We need the rear cover of a small stepper motor, 100,000 a year. Datum: the stack's rear face and the shaft axis; depths run rearward.

- Stack: 42.3 mm square, corners ground to 50.49 mm diameter. Centre on these.
- Bearing: 16 mm outside, from 0.5 to 5.5 deep, sliding. Spring and shims behind it need a floor at 6.7. It carries 17 N sideways, and the spring presses rearward with up to 25 N. The shaft's end, 5 mm in diameter, turns at 7.0 deep.
- Four M3 screws on a 31 mm square; heads 5.6 wide and 2.4 high bear at 5.5 deep and must not stand proud.
- Winding: octagon 38.3 across flats, at most 4.2 deep within 5 mm of a screw's axis; posts elsewhere to 4.9 deep.
- Terminal board, 1 mm thick, its near face at 4.9: 19 wide from y = 14.3 to 17.2, narrowing to 14 at 19.7, ending at 25.7. Solder tails, at y = 20.7 and up to 5.3 either side of x = 0, reach 6.5 deep; the winding's four ends, soldered to the board's far face between y = 14.3 and 17 and up to 4.7 either side of x = 0, reach 6.3; peg heads, 3 wide at x = ±7.0, y = 16.8, reach 6.9. An insulating film 11.6 wide and 0.25 thick is stuck to the cover's floor under the tails, from y = 14.2 to 23.2. A socket 13.9 wide and 4.8 high on the board's near face, its mouth at y = 26.95, opens towards +y, and the plug's push and pull must end in the cover.

Nothing beyond y = 29.

The cover locates a bearing and also houses a board, so a die casting in A380 suits: the tray, counterbores and board supports come out of the die. The locating faces are then turned.

One chucking cuts the 50.5 mm register in the corner lips, the seat and the 16.01 mm pocket, which keeps the bearing true to the stack. The pocket floor lies at 6.7 mm, leaving 2.3 mm of metal behind it in a cap 9 mm deep.

The main floor is 1.4 mm thick, at 7.6 mm, and clears the peg heads by 0.7 mm. Walls 1.2 mm thick, with a 1 mm bottom, stand round the 3.5 mm deep counterbores, which sink the screw heads by 1.1 mm.

The board gets 0.15 mm of play at its edges. Two stepped stops take the plug's push and the tray's end wall takes its pull. A ledge 0.1 mm under the board closes a well for the solder tails. The tray ends about 27.1 mm from the axis. Inner walls have 3 degrees of draft, outer ones 1 degree.

The model, in FreeCAD:

```python
"""Rear cap. The stack's rear face lies on z = 0 and the outer face below it, so a depth of 5 is z = -5."""

import math
import FreeCAD as App
import Part
from FreeCAD import Vector

FRAME = 42.3  # at the stack; draft leaves 42 at the face
HOLE_PITCH = 31
OPENING_D = 9
REAR_H = 9
CAP_CORNERS = 54
LIP_H, REGISTER_D = 2, 50.5  # the corner lips centre each cap on the stack
CAP_EDGE_R, BACK_EDGE_R = 1.2, 0.7
OUTER_DRAFT = 1
INNER_DRAFT, CAST_R, SMALL_R = 3, 0.8, 0.5
CAST_REGISTER_D, LIP_GAP = 47.4, 25.6  # the lips are cast thick, with blunt ends
STOCK = 0.5  # on the faces that are turned
LEAD_IN = 0.3
HOLLOW, HOLLOW_R = 39, 1.5  # octagon that houses the coil ends
REAR_FLOOR = 1.4
BOSS_D, BOSS_DROP = 22, 0.5  # bearing boss
POCKET_D = 16.01  # H7 seat for a 625 bearing
TIE_HOLE_D = 3.4
SINK_D, SINK_DEPTH, SINK_WALL = 6.6, 3.5, 1  # counterbores for the tie screws
LUG_W, LUG_OUT, CHEEK_OUT = 17.2, 27.2, 24.3  # a tray cast on the rear cap houses the board, between two sloping cheeks
WELL_W, WELL_OUT, LEDGE_Y = 12.4, 23.5, 18.9  # the board lies on a ledge that shuts the well for its solder joints
STOP_X, STOP_W, STOP_LAP = 7.7, 3, 0.8  # two stepped blocks carry the board's inner edge and take the plug's push
BOARD_PLAY, NEST_PLAY = 0.1, 0.15  # under the board and over the socket; round the board's edges
SHEET = 0.5
STATOR_SHEETS = 62
CORE_SHEETS = 13
MAGNET_H = 1.5
DISC_H = 1
REAR_SPACER_H = 1
BEARING_H = 5
SHIM_T, SHIMS = 0.3, 2  # none to four are fitted, as gauged before the rear cap goes on: they hold the spring's gap within 0.15
WAVE_GAP = 0.6
SOCKET_H = 4.8
BOARD_T, BOARD_W, BOARD_EARS, BOARD_IN, BOARD_OUT = 1, 14, 19, 14.3, 25.7
PAD_Y = 17
STACK_H = STATOR_SHEETS * SHEET
MIDDLE = REAR_H + STACK_H / 2
CORE_H = CORE_SHEETS * SHEET
PAIR_H = 2 * CORE_H + MAGNET_H
ROTOR_H = 2 * PAIR_H + DISC_H
ROTOR_Z = MIDDLE - ROTOR_H / 2
REAR_BEARING_Z = ROTOR_Z - REAR_SPACER_H - BEARING_H
REAR_DEPTH = REAR_H - REAR_FLOOR
SHIM_Z = REAR_BEARING_Z - WAVE_GAP - SHIMS * SHIM_T
REAR_POCKET_DEPTH = REAR_H - SHIM_Z
POST_H = SOCKET_H + BOARD_PLAY
LEDGE_DEPTH = POST_H + BOARD_T + BOARD_PLAY
TIE_POINTS = [(x * HOLE_PITCH / 2, y * HOLE_PITCH / 2) for x, y in ((1, 1), (-1, 1), (-1, -1), (1, -1))]
UP = Vector(0, 0, 1)


def octagon(flats, corners=None):
    """Corners of a square of that width, cut back to so much across its diagonals."""
    a, b = flats / 2, (corners or flats) / math.sqrt(2) - flats / 2
    return [(a, -b), (a, b), (b, a), (-b, a), (-a, b), (-a, -b), (-b, -a), (b, -a)]


def rounded_wire(points, radius, z, inset=0):
    """A counterclockwise polygon at height z, with its corners rounded and the whole then drawn in by the inset."""
    corners = [Vector(x, y, z) for x, y in points]
    arcs = []
    for k, corner in enumerate(corners):
        before = (corner - corners[k - 1]).normalize()
        after = (corners[(k + 1) % len(corners)] - corner).normalize()
        half = before.getAngle(after) / 2
        side = 1 if before.cross(after).z > 0 else -1
        to_centre = (after - before).normalize()
        reach = radius * math.tan(half)
        arcs.append((
            corner - before * reach + UP.cross(before) * inset,
            corner + to_centre * (radius / math.cos(half) - radius + side * inset),
            corner + after * reach + UP.cross(after) * inset))
    edges = []
    for k, (start, middle, end) in enumerate(arcs):
        edges.append(Part.LineSegment(arcs[k - 1][2], start).toShape())
        edges.append(Part.Arc(start, middle, end).toShape())
    return Part.Wire(edges)


def tapered(points, radius, z, end_z, draft):
    """A rounded polygon carried from z to end_z, narrowing by the draft."""
    inset = abs(end_z - z) * math.tan(math.radians(draft))
    return Part.makeLoft([rounded_wire(points, radius, z), rounded_wire(points, radius, end_z, inset)], True, True)


def spun(points, rounded=None):
    """The solid that an outline of (radius, z) sweeps about z, with a small radius at the corner named."""
    profile = Part.Face(Part.makePolygon([Vector(r, 0, z) for r, z in points + points[:1]]))
    solid = profile.revolve(Vector(0, 0, 0), UP, 360)
    if rounded:
        radius, height = rounded
        edges = [e for e in solid.Edges if isinstance(e.Curve, Part.Circle)
                 and abs(e.Curve.Radius - radius) < 1e-4 and abs(e.Curve.Center.z - height) < 1e-4]
        solid = solid.makeFillet(SMALL_R, edges)
    return solid


def bar(points, reach):
    """An outline of (y, z), extruded so far both ways along x."""
    profile = Part.Face(Part.makePolygon([Vector(-reach, y, z) for y, z in points + points[:1]]))
    return profile.extrude(Vector(2 * reach, 0, 0))


def drafted(height):
    return height * math.tan(math.radians(INNER_DRAFT))


def cap_outline(lug=False):
    corners = octagon(FRAME, CAP_CORNERS)
    if lug:
        x, y = LUG_W / 2, FRAME / 2
        corners[3:3] = [(x, y), (x, LUG_OUT), (-x, LUG_OUT), (-x, y)]
    return corners


def cap_block(height, lug=False):
    """The drafted outside of a cap, with its four corner lips as cast."""
    lip = LIP_H + LEAD_IN - STOCK
    lips = tapered(cap_outline(), CAP_EDGE_R, STOCK, STOCK + lip, OUTER_DRAFT)
    lips = lips.cut(Part.makeCone(CAST_REGISTER_D / 2, CAST_REGISTER_D / 2 + drafted(lip), lip, Vector(0, 0, STOCK)))
    narrow, wide = LIP_GAP / 2, LIP_GAP / 2 + drafted(lip)
    gap = bar([(-narrow, STOCK), (narrow, STOCK), (wide, STOCK + lip), (-wide, STOCK + lip)], FRAME)
    lips = lips.cut(gap).cut(gap.rotated(Vector(0, 0, 0), UP, 90))
    body = tapered(cap_outline(lug), CAP_EDGE_R, STOCK, -height, OUTER_DRAFT)
    return body.fuse(lips).removeSplitter()


def cap_hollow(depth, pocket_depth, through):
    """What the core forms: the room for the coil ends round the bearing boss, the pocket and the shaft's opening."""
    corners = octagon(HOLLOW)
    room = NEST_PLAY + drafted(STOCK + LEDGE_DEPTH)
    side = BOARD_W / 2 + room
    neck = sum(corners[2]) - side
    corners[2:4] = [(side, neck), (side, BOARD_OUT + room), (-side, BOARD_OUT + room), (-side, neck)]
    top = STOCK - BOSS_DROP
    hollow = tapered(corners, HOLLOW_R, STOCK, -depth, INNER_DRAFT)
    hollow = hollow.cut(Part.makeCone(BOSS_D / 2 + drafted(depth + top), BOSS_D / 2, depth + top, Vector(0, 0, -depth)))
    hollow = hollow.makeFillet(CAST_R, [e for e in hollow.Edges if e.CenterOfMass.z < -depth + 0.01])
    cored, floor = POCKET_D / 2 - LEAD_IN, STOCK - pocket_depth
    corner = (cored - drafted(top - floor), floor)
    core = spun([
        (0, top), (cored, top), corner, (OPENING_D / 2 + drafted(floor + through), floor),
        (OPENING_D / 2, -through), (0, -through)], rounded=corner)
    return hollow.fuse(core).removeSplitter()


def cap_turning(pocket_depth):
    """What the lathe takes from the inside in one chucking: lip tips, register, seat, boss face and pocket."""
    register, pocket, clear = REGISTER_D / 2, POCKET_D / 2, CAP_CORNERS / 2 + 1
    return spun([
        (0, -pocket_depth), (pocket, -pocket_depth), (pocket, -BOSS_DROP - LEAD_IN), (pocket + LEAD_IN, -BOSS_DROP),
        (BOSS_D / 2 + 1, -BOSS_DROP), (BOSS_D / 2 + 1, 0), (register, 0), (register, LIP_H - LEAD_IN),
        (register + LEAD_IN, LIP_H), (clear, LIP_H), (clear, LIP_H + 1), (0, LIP_H + 1)])


def hole_chamfer(size):
    """The cast chamfer at a hole's outer end, from z = 0 inward."""
    return Part.makeCone(size / 2 + LEAD_IN, size / 2, LEAD_IN)


def rear_skin():
    """What the cavity forms: the outside of the rear cap, with its lug carried up to the parting."""
    skin = cap_block(REAR_H, lug=True)
    skin = skin.makeFillet(BACK_EDGE_R, [e for e in skin.Edges if e.CenterOfMass.z < -REAR_H + 0.01])
    rim = SINK_D / 2 + drafted(SINK_DEPTH - LEAD_IN)
    sink = spun([(0, 0), (rim + LEAD_IN, 0), (rim, LEAD_IN), (SINK_D / 2, SINK_DEPTH), (0, SINK_DEPTH)],
                rounded=(SINK_D / 2, SINK_DEPTH))
    for x, y in TIE_POINTS:
        skin = skin.cut(sink.translated(Vector(x, y, -REAR_H)))
    return skin.cut(hole_chamfer(OPENING_D).translated(Vector(0, 0, -REAR_H)))


def cast_block(width, length, height):
    """Drafted, with round corners; it stands on z = 0 and ends at y = 0."""
    x = width / 2
    return tapered([(-x, -length), (x, -length), (x, 0), (-x, 0)], CAST_R, 0, height, INNER_DRAFT)


def board_nest():
    """What stands on the rear cap's floor, at z = 0, to carry the board: two stepped stops, and the ledge round the well."""
    ledge, stop = REAR_DEPTH - LEDGE_DEPTH, REAR_DEPTH - POST_H + LEAD_IN
    face, top, end = BOARD_IN - NEST_PLAY, BOARD_IN - NEST_PLAY - drafted(BOARD_T), BOARD_IN + STOP_LAP
    step = bar([(face, ledge), (end, ledge), (end, stop), (top - LEAD_IN, stop), (top, stop - LEAD_IN)], BOARD_EARS)
    block = cast_block(STOP_W, STOP_W, stop)
    stops = [block.translated(Vector(x, end, 0)).cut(step) for x in (-STOP_X, STOP_X)]
    shelf = cast_block(BOARD_EARS, LUG_OUT - LEDGE_Y, ledge).translated(Vector(0, LUG_OUT, 0))
    well = cast_block(WELL_W, WELL_OUT - PAD_Y, ledge).rotated(Vector(0, 0, 0), Vector(0, 1, 0), 180)
    shelf = shelf.cut(well.translated(Vector(0, WELL_OUT, ledge)))
    return shelf.multiFuse(stops)


def rear_casting():
    bump, rim = SINK_DEPTH + SINK_WALL - REAR_FLOOR, -POST_H - BOARD_PLAY
    casting = rear_skin()
    # The tray's rim stays under the socket's mouth; its cheeks slope up to the seat
    casting = casting.cut(bar([(FRAME / 2, STOCK), (CHEEK_OUT, rim), (LUG_OUT + 1, rim), (LUG_OUT + 1, STOCK)], LUG_W))
    hollow = cap_hollow(REAR_DEPTH, REAR_POCKET_DEPTH, REAR_H - LEAD_IN)
    # Walls round the counterbores
    wall = SINK_D / 2 + SINK_WALL
    for x, y in TIE_POINTS:
        hollow = hollow.cut(Part.makeCone(wall + 2 * drafted(bump), wall + drafted(bump), bump, Vector(x, y, -REAR_DEPTH)))
    hollow = hollow.cut(board_nest().translated(Vector(0, 0, -REAR_DEPTH)))
    return casting.cut(hollow)


cap = rear_casting().cut(cap_turning(REAR_POCKET_DEPTH))
for x, y in TIE_POINTS:
    cap = cap.cut(Part.makeCylinder(TIE_HOLE_D / 2, REAR_H + LIP_H, Vector(x, y, -REAR_H)))

result = cap.removeSplitter()
Part.show(result)
```
